Under the robot's tower, a plastic insert guides the thin probe. It hangs from a 3 mm foot plate and has to be held in from below, yet be easy to change.

Take the probe's axis at the plate's underside as datum; x right, y rear, z up. The insert's flange is 15.5 mm across and 2 thick, and lies against the plate. The probe passes through the insert's middle. The plate has M3 threads at (-12.5, 3.5), (12.5, 3.5), (15, 20.5) and (24, 20.5). A 3 mm hex key must pass straight up at (0, 9.65) to reach the probe holder's screw while the insert is in place.

To the right of x 17 and ahead of y 14.5 the plate is cut away, with a radius of 4.2 in the inner corner. An optional valve bolts there, on a seat level with the plate's top, with M3 screws at (21, 3.5) and (29, 8.5). Stay within 10 mm below the plate, over the tubes. A jammed probe pushes the insert down with 65 N. Solvent splashes; 400 a year.

Four countersunk M3 screws and a plate are enough: take them out and the insert drops free. The plate is 3 mm thick, milled from 6061-T6 and left bare, so splashes should be wiped off.

A pocket 15.6 mm wide and 2 deep takes the insert's flange flush. Below it the hole narrows to 12 mm, leaving a ledge 1 mm thick. A jammed probe's 65 N shears that ledge with about 1.5 MPa.

From the hole a slot 5 mm wide runs back under the holder's screw, so the 3 mm key goes straight up with the insert still in place.

Where the foot plate is cut away, this part rises to 6 mm. That makes a pad level with the plate's top, with two 3.4 mm holes for the valve. The seam between the two is 0.3 mm. The countersunk heads keep the underside flat, so nothing catches on a tube.

CAD program (OpenSCAD, mm):

```openscad
// Guide foot. Lies under the foot plate, and rises flush with it beside the tongue.
//
// The origin is the tower's front left corner, level with the foot plate's top. The brief's datum lies at (15, -14.5, -3); the axes run the same way.

$fn = 96;
eps = 0.01;

CLEAR = 3.4;  // M3
SINK = 2.24;
LEAD_IN = 0.3;
POCKET_R = 4.2;
TOWER_W = 50;
PROBE_X = 15;
PROBE_Y = -14.5;
BLOCK_Y = [-9, -0.7];
HOLDER_SCREW_Y = (BLOCK_Y[0] + BLOCK_Y[1]) / 2;
FOOT_PLATE_T = 3;
KEYWAY_W = 5;
GUIDE_FOOT_T = 3;
GUIDE_SCREWS = [[2.5, -11], [27.5, -11], [30, 6], [39, 6]];
TONGUE_X = 32;         // the right edge of the foot plate's tongue
GUIDE_FOOT_GAP = 0.3;  // the seam beside it
INSERT_FLANGE_D = 15.5;
INSERT_FLANGE_H = 2;

top = -FOOT_PLATE_T;
bottom = -FOOT_PLATE_T - GUIDE_FOOT_T;
pad = TONGUE_X + GUIDE_FOOT_GAP;
gap = -GUIDE_FOOT_GAP;

function xy(p) = [p[0], p[1]];
function unit(v) = v / norm(v);

// The points of an arc of radius r that rounds corner p between its neighbours a and b.
function rounded(a, p, b, r) =
    let (
        u = unit(a - p),
        v = unit(b - p),
        half = acos(u * v) / 2,
        centre = p + unit(u + v) * r / sin(half),
        start = p + u * r / tan(half) - centre,
        from = atan2(start[1], start[0]),
        turn = (u[1] * v[0] - u[0] * v[1] > 0 ? 1 : -1) * (180 - 2 * half),
        steps = ceil($fn * abs(turn) / 360)
    )
    [for (i = [0 : steps]) centre + r * [cos(from + turn * i / steps), sin(from + turn * i / steps)]];

// A closed outline; a corner's third number is its radius.
module outline(corners) {
    n = len(corners);
    polygon([
        for (i = [0 : n - 1])
            let (c = corners[i])
            each len(c) > 2
                ? rounded(xy(corners[(i + n - 1) % n]), xy(c), xy(corners[(i + 1) % n]), c[2])
                : [c]
    ]);
}

// A hole down from the origin, with a 90 degree mouth of diameter sink.
module hole(d, depth, sink = 0) {
    translate([0, 0, -depth])
        cylinder(d = d, h = depth + eps);
    if (sink > 0)
        translate([0, 0, -(sink - d) / 2])
            cylinder(r1 = d / 2, r2 = sink / 2 + eps, h = (sink - d) / 2 + eps);
}

module countersunk(depth) {
    hole(CLEAR, depth, sink = SINK * 3);
}

// A reamed or bored seat with its lead-in.
module seat(d, depth) {
    hole(d, depth, sink = d + 2 * LEAD_IN);
}

// From the insert's hole back to under the holder's screw, for its 3 mm key.
module keyway(top, depth) {
    translate([0, 0, top - depth - eps])
        linear_extrude(depth + 2 * eps)
            hull()
                for (y = [PROBE_Y, HOLDER_SCREW_Y])
                    translate([PROBE_X, y])
                        circle(d = KEYWAY_W);
}

difference() {
    translate([0, 0, bottom])
        linear_extrude(-bottom)
            outline([
                [-2.5, -17, 3], [7, -24, 8], [23, -24, 8], [pad, -18],
                [TOWER_W, -16, 10], [TOWER_W, 11, 4], [26, 11, 4],
                [22, 1, POCKET_R], [10, 1, 3], [6, -4, POCKET_R], [-2.5, -5, 3]
            ]);

    translate([0, 0, top])
        linear_extrude(FOOT_PLATE_T + eps)
            outline([
                [-10, -30], [pad, -30], [pad, gap, POCKET_R - GUIDE_FOOT_GAP],
                [TOWER_W + 10, gap], [TOWER_W + 10, 20], [-10, 20]
            ]);

    translate([PROBE_X, PROBE_Y, top]) {
        hole(12, GUIDE_FOOT_T + eps);
        seat(INSERT_FLANGE_D + 0.1, INSERT_FLANGE_H);
    }
    keyway(top, GUIDE_FOOT_T);

    for (p = GUIDE_SCREWS)
        translate([p[0], p[1], bottom])
            rotate([180, 0, 0])
                countersunk(GUIDE_FOOT_T + eps);

    // for the optional fraction valve
    for (p = [[36, -11], [44, -6]])
        translate(p)
            hole(CLEAR, -bottom + eps);
}
```
